A drone's rotor shaft, 15 mm, is pressed through two 15 x 28 x 7 ball bearings that are already in their housing. The lower bearing's inner ring rests on the press tool. I want the press force to pass from one inner ring to the other and never through the balls.

Taking the lower bearing's top face as zero, the upper bearing starts at 5.0. The inner rings are about 19 mm across at their faces. Between the bearings the housing's shoulder has a bore of 24, and a wave washer of 23 inside diameter lies above it; neither may be touched, as your piece turns with the shaft at up to 2,900 rpm. Allow 1,000 N of press force. 240 a year.

The gap between the inner rings is 5.0 mm, so the ring is 5.0 long with square faces. A shorter ring would let the upper bearing squeeze the wave washer harder, and once that lay flat the balls would take the press force.

The outside is 18. That stays on the inner rings' faces, about 19 across, and leaves 2.5 mm all round to the wave washer. The bore is 15.1, which lets the shaft pass freely, so that only the bearings grip it.

The wall is 1.45 mm and the section is π/4 x (18² - 15.1²) = 75 mm². A press force of 1,000 N gives 13 MPa, far below what 7075 bears, and aluminium keeps the spinning mass small. It is turned, bored and parted from bar in one chucking, which keeps bore and front face true to each other.

The part in CadQuery (millimetres):

```python
"""Bearing spacer. Lies between the inner rings, so that the shaft is pressed home through them and not through the balls"""

import cadquery as cq

ROTOR_BEARING = (15, 28, 7)  # bearing 6902
BEARING_Z = (13, 25)

SHOULDER_Z = BEARING_Z[0] + ROTOR_BEARING[2]
SPACER_RING = (ROTOR_BEARING[0] + 0.1, 18, BEARING_Z[1] - SHOULDER_Z)


def make_ring(inside, outside, z0, z1):
    return (
        cq.Workplane("XY", origin=(0, 0, z0))
        .circle(outside / 2)
        .circle(inside / 2)
        .extrude(z1 - z0)
    )


result = make_ring(*SPACER_RING[:2], 0, SPACER_RING[2])
```
